This deck closes one end of a mobile robot's welded chassis and carries two casters underneath. Positions are from the robot's turning centre, x toward this end. The casters sit at x 600, y ±372, each with four M8 threads at ±33 and ±26; one can carry 3.3 kN, and its wheel trails 20 mm from the swivel's axis. The nearest supporting wall runs at y 290 beside them. A bumper rail wraps the rim: radius 845 about the centre, corners of 130, sides at ±460. It needs M4 screws on the sides at x 570 and on the arc at 0 and ±16°. Its 4 mm lead comes up through this level at x 528, y 428. A scanner above takes M4 screws from below at x 806, y ±17. A bracket above takes M6 screws at x 510 and 690, y ±238. A motor 106 wide, with a plug reaching 65 to one side, comes through at this level as far as x 539. The side rails, inside faces at ±450, end at x 508. We need 300 a year, for dry halls.

The casters decide the thickness. Each stands 82 mm outside its supporting wall, and its wheel can trail 20 mm further out, so 3.3 kN bends the plate with 337 N m. Spread over some 200 mm of 10 mm plate, that is about 101 MPa, and S235 carries it without ribs. Ten millimetres also lets the bumper's M4 threads go straight into the rim, 9 mm deep, with 3 mm of steel above and below each, so no brackets are needed.

The plate is laser-cut, with the rim following the bumper's arcs. It is stepped in to 450 mm where the side rails end. A notch 156 mm wide, reaching to x 590, clears the motor and its plug. Caster and scanner screws pass through plain holes, and the bracket's four M6 holes are tapped. A 14 mm hole near one corner takes the bumper's lead. Threads are cut after the frame is welded, so that heat and spatter don't reach them, and they are masked for the powder coat.

CAD program (build123d, mm):

```python
"""Rear deck, drawn as if at the front: x points toward its own end of the robot, and z = 0 is the floor."""

import math
from build123d import *

SIDES = (-1, 1)
Y = Vector(0, 1, 0)
Z = Vector(0, 0, 1)
CUT = Mode.SUBTRACT
PITCH = {3: 0.5, 4: 0.7, 5: 0.8, 6: 1, 8: 1.25, 10: 1.5, 12: 1.75, 14: 2}
TAP_DRILL = {3: 2.5, 4: 3.3, 5: 4.2, 6: 5, 8: 6.8, 10: 8.5, 12: 10.2, 14: 12}
CLEAR = {3: 3.4, 4: 4.5, 5: 5.5, 6: 6.6, 8: 9, 10: 11, 12: 13.5}
HALF_WIDTH, END_R, CORNER_R, CORNER_FLAT = 460, 845, 130, 30
HOUSE_X = 508
DECK_Z, LEDGE_Z, DECK_X = 118, 128, 480
FRAME_Y = 450
BUMPER_SCREW_Z, BUMPER_SCREW_X, BUMPER_SCREW_ANGLES = 123, 570, (-16, 0, 16)
BUMPER_LEAD = (528, 428, 102)
SCANNER_X = 806
SCANNER_SCREW_Y = 17
CASTER_X = 600
CASTER_Y = 372
CASTER_HOLES = [(a * 33, b * 26) for a in SIDES for b in SIDES]
BRIDGE_SCREWS = [(x, s * 238) for x in (-690, -510) for s in SIDES]


def polar(r, angle, centre=(0, 0)):
    return (centre[0] + r * math.cos(math.radians(angle)), centre[1] + r * math.sin(math.radians(angle)))


def along(point, way, across=None):
    """The place whose z axis points that way."""
    return Location(Plane(origin=point, z_dir=way, x_dir=across))


def outline(points):
    """A face through corners (u, v) or (u, v, radius); "arc" before a point makes it the middle of an arc."""
    spots, legs = [p if p == "arc" else Vector(*p[:2]) for p in points], []
    for k, point in enumerate(points):
        if point == "arc":
            continue
        if points[k - 1] == "arc":
            legs.append(("via", spots[k]))
        elif len(point) > 2 and point[2]:
            back, on = (spots[k - 1] - spots[k]).normalized(), (spots[(k + 1) % len(spots)] - spots[k]).normalized()
            half = math.acos(back.dot(on)) / 2
            run, rise = point[2] / math.tan(half), point[2] / math.sin(half) - point[2]
            legs += [("to", spots[k] + back * run), ("via", spots[k] + (back + on).normalized() * rise), ("to", spots[k] + on * run)]
        else:
            legs.append(("to", spots[k]))
    edges, here, via = [], legs[0][1], None
    for kind, spot in legs[1:] + legs[:1]:
        if kind == "via":
            via = spot
        elif (spot - here).length > 1e-6:
            edges.append(Edge.make_three_point_arc(here, via, spot) if via is not None else Edge.make_line(here, spot))
            here, via = spot, None
    return Face(Wire(edges))


def oblong(u, v, r=0):
    return outline([(u[0], v[0], r), (u[1], v[0], r), (u[1], v[1], r), (u[0], v[1], r)])


def both(half):
    return (-half, half)


def on_plane(plane, sketch, span, mode=Mode.ADD):
    extrude(plane.offset(span[0]) * sketch, amount=span[1] - span[0], dir=plane.z_dir, mode=mode)


def along_z(sketch, span, mode=Mode.ADD):
    on_plane(Plane.XY, sketch, span, mode)


def bosses(points, way, d, length, mode=Mode.ADD):
    with Locations(*[along(p, way) for p in points]):
        Cylinder(d / 2, length, align=(Align.CENTER, Align.CENTER, Align.MIN), mode=mode)


def holes(points, way, d, depth):
    bosses(points, way, d, depth, CUT)


def blind_threads(points, way, d, depth):
    """Tapped holes, drilled three pitches deeper than their threads."""
    holes(points, way, d, depth)
    holes(points, way, TAP_DRILL[d], depth + 3 * PITCH[d])


def at_z(z, points):
    return [(x, y, z) for x, y in points]


def end_sweep(radius=END_R, corner=CORNER_R):
    """Half the angle of a chassis end's main arc."""
    reach = math.hypot(radius - corner, CORNER_FLAT)
    return math.degrees(math.asin((HALF_WIDTH - corner) / reach) - math.atan2(CORNER_FLAT, radius - corner))


def corner_centre(radius=END_R, corner=CORNER_R):
    sweep = end_sweep(radius, corner)
    return polar(CORNER_FLAT, sweep + 90, polar(radius - corner, sweep))


def end_curve(out=0, end=1, radius=END_R, corner=CORNER_R):
    """A chassis end from the side y < 0 round to the side y > 0, offset outward by out; end is -1 for the rear."""
    sweep, centre = end_sweep(radius, corner), corner_centre(radius, corner)
    half = [polar(radius + out, sweep), polar(corner + out, sweep, centre), "arc", polar(corner + out, (sweep + 90) / 2, centre), polar(corner + out, 90, centre)]
    near = [half[4], "arc", half[3], half[1], half[0]]
    points = [p if p == "arc" else (p[0], -p[1]) for p in near] + ["arc", (radius + out, 0)] + half
    return [p if p == "arc" else (end * p[0], p[1]) for p in points]


def bumper_screws(out):
    """Place and outward way of each screw of the bumper rail."""
    arc = [(Vector(*polar(END_R + out, a), BUMPER_SCREW_Z), Vector(*polar(1, a))) for a in BUMPER_SCREW_ANGLES]
    return arc + [(Vector(BUMPER_SCREW_X, s * (HALF_WIDTH + out), BUMPER_SCREW_Z), s * Y) for s in SIDES]


CASTER_SCREWS = [(CASTER_X + x, s * CASTER_Y + y) for s in SIDES for x, y in CASTER_HOLES]
DECK_T = LEDGE_Z - DECK_Z


def deck_plate():
    """A caster deck as it lies at the front."""
    step = [(HOUSE_X, HALF_WIDTH), (HOUSE_X, FRAME_Y), (DECK_X, FRAME_Y)]
    along_z(outline([(x, -y) for x, y in reversed(step)] + end_curve() + step), (DECK_Z, LEDGE_Z))
    holes(at_z(DECK_Z, CASTER_SCREWS), Z, CLEAR[8], DECK_T)
    holes([(SCANNER_X, s * SCANNER_SCREW_Y, DECK_Z) for s in SIDES], Z, CLEAR[4], DECK_T)
    holes([(*BUMPER_LEAD[:2], DECK_Z)], Z, 14, DECK_T)
    for spot, way in bumper_screws(0):
        blind_threads([spot], -way, 4, 9)


with BuildPart() as deck:
    deck_plate()
    along_z(oblong((DECK_X - 20, 590), both(78), 10), (DECK_Z, LEDGE_Z), CUT)
    holes([(-x, y, DECK_Z) for x, y in BRIDGE_SCREWS], Z, 6, DECK_T)

result = deck.part
```
